Main housing of a 1 inch ball valve; 20,000 a year. Datum: ball centre, x along the pipe, z up the stem.

- Port: 1-11.5 NPT female, face at x = 43; passage 22 mm.
- Ball 36 mm; seat 36.9 mm across, its back at x = 16.
- Cap: M44 × 1.5. Its 45° stop cone runs from 37 mm diameter at x = -16 to 40 mm at -17.5. Seal 42.2 mm outside, against x = -17.5. Cap head at -32.5.
- Stem 12 mm; collar 17.2 mm; bearing's top at z = 24. Seals 18 mm outside, z = 26 to 29, under a 17.8 mm ring.
- Lever pad 36 × 24 mm, centred on the stem, z = 41.5 to 45.5; points to +x open, turns 90° clockwise to shut. Stop force 1.4 kN.
- M8 screws at three corners of a 46 mm square about the pipe; 6.4 mm rivet at the fourth, lower at -y.
- 69 bar, 104 bar test; wet sites.
- Spanner holds it while the pipe is tightened.

Plate, post, boss and barrel in one piece suit an investment casting in 316, turned, milled and drilled where parts fit, then passivated.

The chamber is 37 mm in a 47.5 mm barrel, a 5.25 mm wall: 10.4 × 37/(2 × 5.25) = 37 MPa at test. A 2 mm ledge with a 12.2 mm hole holds back the stem's collar and carries the seals in an 18 mm bore.

One post serves both stops. Its inner and back faces are each 12 mm from the stem, half the pad's width, which gives 90°. It widens downwards from 8 mm, and an 8 mm fillet on the boss backs it against the shut lever. Some local yielding is expected there under the full 1.4 kN.

The boss blends into the 6 mm plate, so the two upper screw holes get 15.5 mm spot faces behind for flat nut seats. Six flats at the port end take the spanner.

The part in CadQuery (millimetres):

```python
"""Body."""

import math

import cadquery as cq

END = 43
FLATS = 44.5
FLAT_COUNT = 6
NPT_D = 33.15
NPT_BORE = 29.8
NPT_TAPER = 1 / 16
NPT_MOUTH = 35
NPT_LENGTH, NPT_RUN, NPT_DEPTH, THROAT_DEPTH = 17.5, 18.5, 22, 24.5  # depths of thread, run-out, relief and throat
BARREL_D, BARREL_EDGE, FLAT_LENGTH, FLAT_RUNOUT = 47.5, 2, 20, 3
COLLAR_D, COLLAR_END, COLLAR_EDGE = 50, 32, 1
PLATE_W, PLATE_H, PLATE_T, PLATE_R = 63, 62, 6, 9
HOLE_PITCH, HOLE_D = 46, 8.5
SPOT_D = 15.5  # flat seats behind the upper holes, for M8 nuts to ISO 4032 and washers to ISO 7092
POST_W, POST_TOP, POST_R, POST_FOOT, POST_BLEND = 8, 49, 1.5, 26, 30
POST_ROOT = 8  # fillet behind the post
BOSS_D, BOSS_BLEND, ROOT_R = 30, 5, 1
CHAMBER_D, SEAT_BACK, SHOULDER, STOP_CONE = 37, 16, 17.5, 1.5
CAP_THREAD = 44
CAP_MINOR = 42.4
THREAD_END = 20
RECESS_D, LEDGE_HOLE, LEDGE, LEDGE_T = 17.5, 12.2, 24, 2
PACKING_D = 18
BORE = 22
EDGE = 0.3
PAD_W = 24
RIVET_HOLE = 6.5
NPT_ROOT = NPT_D - NPT_TAPER * NPT_RUN  # the thread is drawn plain, at the major diameter of its small end
NPT_FOOT = NPT_BORE - NPT_TAPER * NPT_DEPTH
STOP = PAD_W / 2  # from the stem to both stop faces of the post
PLATE_FRONT = STOP + PLATE_T
BOSS_TOP = PLATE_H / 2
SEAL_Z = LEDGE + LEDGE_T
RIVET_AT = (-HOLE_PITCH / 2, -HOLE_PITCH / 2)
HOLES_AT = [(y * HOLE_PITCH / 2, z * HOLE_PITCH / 2) for y, z in ((-1, 1), (1, 1), (1, -1))]


def port_profile():
    """(radius, distance from the ball's centre) of a port: thread, relief and throat."""
    return [(NPT_MOUTH / 2, END), (NPT_ROOT / 2, END - (NPT_MOUTH - NPT_ROOT) / 2), (NPT_ROOT / 2, END - NPT_LENGTH),
            (NPT_D / 2, END - NPT_LENGTH), (NPT_D / 2, END - NPT_DEPTH), (NPT_FOOT / 2, END - NPT_DEPTH),
            (BORE / 2, END - THROAT_DEPTH), (BORE / 2, SEAT_BACK)]


def turned(profile):
    """A closed (radius, z) profile revolved about Z."""
    return cq.Workplane("XZ").polyline(profile).close().revolve(360, (0, 0, 0), (0, 1, 0))


def post_fillet(centre, radius, side):
    """What lies between a square corner and its fillet about (x, z), from the post's inner face outward."""
    r = side * radius
    return (
        cq.Workplane("XZ", origin=(centre[0], -STOP, centre[1]))
        .moveTo(r, 0)
        .lineTo(r, r)
        .lineTo(0, r)
        .threePointArc((r * 0.5 ** 0.5, r * 0.5 ** 0.5), (r, 0))
        .close()
        .extrude(PLATE_W / 2)
    )


def body_outside():
    """The body's cast shape, about the X axis."""
    half_w, half_h = PLATE_W / 2, PLATE_H / 2
    # Bracket plate with the stop post
    body = (
        cq.Workplane("YZ", origin=(-PLATE_FRONT, 0, 0))
        .polyline([(-half_w, -half_h), (half_w, -half_h), (half_w, half_h), (-STOP, half_h), (-STOP, POST_TOP),
                   (-STOP - POST_W, POST_TOP), (-half_w, POST_FOOT)])
        .close()
        .extrude(PLATE_T)
        .edges("|X and (>Y or <Z)").fillet(PLATE_R)
        .edges(cq.selectors.NearestToPointSelector((-STOP - PLATE_T / 2, -half_w, POST_FOOT))).fillet(POST_BLEND)
        .edges("|X and >Z").fillet(POST_R)
    )
    # Stem boss, blended into the plate
    boss = (
        cq.Workplane("XY")
        .moveTo(-PLATE_FRONT, -BOSS_D / 2)
        .lineTo(0, -BOSS_D / 2)
        .threePointArc((BOSS_D / 2, 0), (0, BOSS_D / 2))
        .lineTo(-PLATE_FRONT, BOSS_D / 2)
        .close()
        .extrude(BOSS_TOP)
    )
    body = (
        body.union(boss)
        .edges("|Z")
        .filter(lambda e: abs(e.Center().x + STOP) < 0.01 and abs(abs(e.Center().y) - BOSS_D / 2) < 0.01)
        .fillet(BOSS_BLEND)
    )
    # The post's top is rounded, and a fillet on the boss backs it where the shut lever bends it
    boss_face = body.faces("+Z").faces("<Z").val()
    over_boss = cq.Workplane(obj=cq.Solid.extrudeLinear(boss_face, cq.Vector(0, 0, POST_ROOT)))
    body = body.union(post_fillet((POST_ROOT - STOP, BOSS_TOP + POST_ROOT), POST_ROOT, -1).intersect(over_boss))
    body = body.cut(post_fillet((-STOP - POST_R, POST_TOP - POST_R), POST_R, 1))
    # Barrel
    barrel = cq.Workplane("YZ", origin=(-STOP, 0, 0)).circle(BARREL_D / 2).extrude(STOP + END)
    body = (
        body.union(barrel)
        .faces(cq.selectors.AreaNthSelector(-1))
        .edges()
        .filter(lambda e: e.geomType() != "LINE" and e.Center().x < END / 2)
        .fillet(ROOT_R)
        .faces(">X").edges().chamfer(BARREL_EDGE)
    )
    # Collar
    collar = cq.Workplane("YZ", origin=(-PLATE_FRONT, 0, 0)).circle(COLLAR_D / 2).extrude(PLATE_FRONT - COLLAR_END)
    body = (
        body.union(collar)
        .edges("%CIRCLE")
        .filter(lambda e: abs(e.radius() - COLLAR_D / 2) < 0.01 and abs(e.Center().x + PLATE_FRONT) < 0.01)
        .fillet(ROOT_R)
        .faces("<X").edges().chamfer(COLLAR_EDGE)
    )
    # Spanner flats
    flats = (
        cq.Workplane("YZ", origin=(END, 0, 0))
        .circle(BARREL_D)
        .polygon(FLAT_COUNT, FLATS / math.cos(math.pi / FLAT_COUNT))
        .extrude(-FLAT_LENGTH)
    )
    runout = cq.Solid.makeCone(BARREL_D / 2, BARREL_D / 2 - FLAT_RUNOUT, FLAT_RUNOUT,
                               cq.Vector(END - FLAT_LENGTH, 0, 0), cq.Vector(1, 0, 0))
    return body.cut(flats).union(cq.Workplane(obj=runout))


def chamber_profile():
    """(radius, x) of the ball's chamber, from its floor over the cap's stop to the shoulder of the body seal."""
    return [(CHAMBER_D / 2, SEAT_BACK), (CHAMBER_D / 2, STOP_CONE - SHOULDER), (CHAMBER_D / 2 + STOP_CONE, -SHOULDER), (CAP_MINOR / 2, -SHOULDER)]


thread = [(CAP_MINOR / 2, -THREAD_END), (CAP_THREAD / 2, -THREAD_END), (CAP_THREAD / 2, EDGE - COLLAR_END), (CAP_THREAD / 2 + EDGE, -COLLAR_END)]
inside = turned([(0, END), *port_profile(), *chamber_profile(), *thread, (0, -COLLAR_END)])
body = body_outside().cut(inside.rotate((0, 0, 0), (0, 1, 0), 90))
# Stem bore: a recess from inside and one from outside, with the ledge between them
body = body.cut(turned([(0, 0), (RECESS_D / 2, 0), (RECESS_D / 2, LEDGE), (LEDGE_HOLE / 2, LEDGE), (LEDGE_HOLE / 2, SEAL_Z),
                        (PACKING_D / 2, SEAL_Z), (PACKING_D / 2, BOSS_TOP - EDGE), (PACKING_D / 2 + EDGE, BOSS_TOP), (0, BOSS_TOP)]))
plate_holes = (
    cq.Workplane("YZ", origin=(-PLATE_FRONT, 0, 0))
    .pushPoints(HOLES_AT)
    .circle(HOLE_D / 2)
    .pushPoints([RIVET_AT])
    .circle(RIVET_HOLE / 2)
    .extrude(PLATE_T)
)
spots = cq.Workplane("YZ", origin=(-STOP, 0, 0)).pushPoints(HOLES_AT[:2]).circle(SPOT_D / 2).extrude(BOSS_BLEND)

result = body.cut(plate_holes).cut(spots)
```
